A vacuuming robot sucks dust up a flexible hose of 50 mm bore, held by 9 mm wide worm-drive clips. We need the fitting for the hose's ends: one stands on a 4 mm steel deck over a 46 mm hole, the other hangs under a steel shelf below a 44 mm hole. Both places offer three tapped M4 holes, equally spaced on a 66 mm circle. At the lower end a steel tube of 40 mm outside diameter rises through the deck with the cleaning head. It enters the fitting by up to 31 mm and wanders 1.2 mm off centre, and must never touch. Suction reaches 18 kPa. With two per robot, that makes 4,000 a year.

One shape serves both ends, so one mould does. ABS is stiff enough under the clip and moulds cleanly in this simple form.

The bore tapers from 45 mm at the flange to 44.2 mm at the tip. The 40 mm tube therefore keeps at least 2.1 mm all round when centred, and 0.9 mm when it wanders. The taper lets the core pull out through the flange.

Outside, the spigot runs from 50.4 down to 49.8 mm, so the hose grips near its root, and the last 2 mm narrow to 48 mm as a lead-in. At 40 mm tall it covers the full 31 mm that the tube enters and leaves ample length for the clip. The wall is about 2.7 mm.

The flange is 76 mm across and 4 mm thick, with three 4.5 mm holes. A 1.5 mm fillet joins it to the spigot.

CAD program (build123d, mm):

```python
"""Hose spigot."""

from math import cos, radians, sin
from build123d import *

WALL = 3.0  # only sets the fillet's radius; the spigot's own wall follows from its profile
CORNER_R = WALL / 2
SPIGOT_PCD = 66
SPIGOT_H = 40
CUT = Mode.SUBTRACT


def circle_of(count, diameter, start=0.0):
    return [(diameter / 2 * cos(a), diameter / 2 * sin(a)) for a in (radians(start + 360 * k / count) for k in range(count))]


def rounded_face(corners, radius, plane=Plane.XY):
    face = Face(Wire.make_polygon([Vector(*p) for p in corners]))
    return plane * (face.fillet_2d(radius, face.vertices()) if radius else face)


def holes(plane, spots, diameter, reach=6):
    """Round holes through what lies within reach of the plane."""
    with BuildSketch(plane) as sketch:
        with Locations(*spots):
            Circle(diameter / 2)
    extrude(sketch.sketch, reach, both=True, mode=CUT)


def turned(profile):
    """A solid of revolution about Z from (radius, z) corners."""
    return Solid.revolve(rounded_face(profile, 0, Plane.XZ), 360, Axis.Z)


def inside_corners(part, longer=0):
    """The part's sharp inside corners that are longer than this."""
    solid, faces = part.solid(), {}
    for face in solid.faces():
        for edge in face.edges():
            faces.setdefault(edge, []).append((face.normal_at(edge @ 0.5), edge % 0.5) if edge.length > longer else None)
    return ShapeList(edge for edge, sides in faces.items() if len(sides) == 2 and sides[0] and sides[0][0].cross(sides[1][0]).dot(sides[0][1]) < -0.4)


with BuildPart() as spigot:
    add(turned([(22.5, 0), (38, 0), (37.95, 4), (25.2, 4), (24.9, SPIGOT_H - 2), (24, SPIGOT_H), (22.1, SPIGOT_H)]))
    fillet(inside_corners(spigot), CORNER_R)
    holes(Plane.XY, circle_of(3, SPIGOT_PCD, 90), 4.5)

result = spigot.part
```
